This cover closes off the belt drive at the left end of a die sorter's transfer beam. Measured from the ball screw's axis, the end face that it sits on runs from 18 mm in front to 93 behind and 29 up and down, with M3 threads 48 and 85 behind, 24.5 above and below. The screw's stub and pulley stand 30.3 mm out of that face. A second pulley sits 69 behind, over a 40 mm square nut plate that shifts 1 mm either way. A 30 mm column stands 37 mm from the face, its axis 7 behind the screw's, and stays put when the cover comes off. A flat lid, 2 mm thick, closes the front; its M3 screws are 17 mm from the face, 25 above and below the axis. We need 20 a year.

The column leaves 37 mm, so the cover can't be pulled off over a 30.3 mm stub. It has to slide off rearward, and that means an open front as well as an open inner side.

I mill it from 6061. It is 34 mm deep with a 3 mm end wall: 31 mm inside clears the stub by 0.7, and 3 mm remain to the column. The pocket is 41 mm high and passes the nut plate with 0.5 on each side. The 2 mm rear wall starts at 91, 1 mm behind the plate at its furthest.

Top and bottom are 8.5 mm thick, enough to take the long M3 screws and the lid's threads. All four long screws lie behind the column, where a driver reaches them. Their heads sink 10 mm, so a 30 mm screw goes 6 mm into the block. The front ends 16 ahead of the axis, and the lid brings it flush at 18.

The model, in CadQuery:

```python
"""Belt case."""

import cadquery as cq

PITCH = 0.5  # M3
CORE = 2.5  # tap drills
CLEAR = 3.4  # ISO 273 medium
SINK = 6.2  # counterbores
BEAM_FRONT = -16
BEAM_HALF = 29
STRIP_HOLE_Z = 25
DRIVE_BLOCK_BACK = 93
CASE_T, CASE_WALL = 34, 3
CASE_HOLES = [(z, y) for y in (48, 85) for z in (-24.5, 24.5)]  # a driver passes behind the column
LID_HOLES = [(-CASE_T / 2, -STRIP_HOLE_Z), (-CASE_T / 2, STRIP_HOLE_Z)]

part = (
    cq.Workplane("XY", origin=(-CASE_T, BEAM_FRONT, 0))
    .box(CASE_T, DRIVE_BLOCK_BACK - BEAM_FRONT, 2 * BEAM_HALF, centered=(False, False, True))
    .edges("|X")
    .fillet(1)
)

# open to the front: it slides off rearward, past the column
pocket = (
    cq.Workplane("XY", origin=(CASE_WALL - CASE_T, 2 * BEAM_FRONT, 0))
    .box(CASE_T - CASE_WALL, DRIVE_BLOCK_BACK - 2 - 2 * BEAM_FRONT, 41, centered=(False, False, True))
    .edges("|X")
    .fillet(5.5)
)
part = part.cut(pocket)

part = (
    part.copyWorkplane(cq.Workplane("ZY", origin=(-CASE_T, 0, 0)))
    .pushPoints(CASE_HOLES)
    .cboreHole(CLEAR, SINK, 10, CASE_T)
)

# A blind thread, drilled three pitches deeper.
part = (
    part.copyWorkplane(cq.Workplane("XZ", origin=(0, BEAM_FRONT, 0)))
    .pushPoints(LID_HOLES)
    .cboreHole(CORE, 3, 7, 7 + 3 * PITCH)
)

result = part
```
